The filler cap of a drone's spray tank is taken off at every refill and must not be lost in the field. Design what ties it to the tank.

- The filler neck is 99 mm across, 102 mm over its thread, and rises from a shoulder 117 mm across.
- With the cap screwed home, 6 mm remain between shoulder and cap rim.
- The cap is 110 mm across its grips. On top, 33 mm above the shoulder, it has a flat boss 25 mm across. A vent valve sits there: a collar 12 mm across and 2.2 mm high under a 28 mm head.
- The cap must turn freely, without winding the tie up.
- Taken off, it must hang clear of the opening.
- Pesticide, fertiliser and sun; gloved hands. 3,000 a year.

The tie has to stretch over a thread, bend at every refill and stand chemicals, so it is cut flat from 2 mm EPDM sheet. A steel-rule die makes it in one stroke, with no mould.

One end is a ring with a 100.5 mm hole. It stretches over the 102 mm thread and then lies loose round the 99 mm neck, inside the 6 mm under the cap. The other end is an eye with a 12.4 mm hole round the vent's collar. The collar is 0.2 mm higher than the rubber is thick, so the cap turns and the eye stays still under the vent's head.

The strap between them is 16 mm wide and loops up beside the cap. From centre to centre it measures about 180 mm. Cap and neck side by side need only 106 mm, so the opening is left free.

The part in build123d (millimetres):

```python
"""Cap tether. A ring round the neck, a loop, and an eye under the vent's head."""

from build123d import *

NECK_D = 99
NECK_BASE = 52
NECK_TOP = 78
GASKET_FITTED = 1.6
CAP_WALL = 2.5
VENT_D, VENT_BOSS = 8, (26, 3)
TETHER_T, TETHER_W, TETHER_BEND = 2, 16, 64
CUT = Mode.SUBTRACT
Y = Vector(0, 1, 0)


def oblong(x0, x1, y0, y1):
    return [(x0, y0), (x1, y0), (x1, y1), (x0, y1)]


def level(z):
    return Plane.XY.offset(z)


def station(x):
    return Plane.YZ.offset(x)


def outline(points, plane=Plane.XY, radius=0):
    with BuildSketch(plane) as sketch:
        Polygon(*points, align=None)
        if radius:
            fillet(sketch.vertices(), radius)
    return sketch.sketch


CAP_Z = NECK_TOP + GASKET_FITTED
TETHER_RISE = CAP_Z + CAP_WALL + VENT_BOSS[1] - NECK_BASE
TETHER_EYES = ((NECK_D + 15, NECK_D + 1.5), (VENT_BOSS[0], VENT_D + 4.4))

with BuildPart() as piece:
    for z, (outer, inner) in zip((0, TETHER_RISE), TETHER_EYES):
        with BuildSketch(level(z)):
            Circle(outer / 2)
            Rectangle(TETHER_BEND, TETHER_W, align=(Align.MIN, Align.CENTER))
            Circle(inner / 2, mode=CUT)
        extrude(amount=TETHER_T)
    strap = outline(oblong(-TETHER_W / 2, TETHER_W / 2, 0, TETHER_T), station(TETHER_BEND))
    revolve(strap, Axis((TETHER_BEND, 0, (TETHER_RISE + TETHER_T) / 2), -Y), 180)

result = piece.part
```
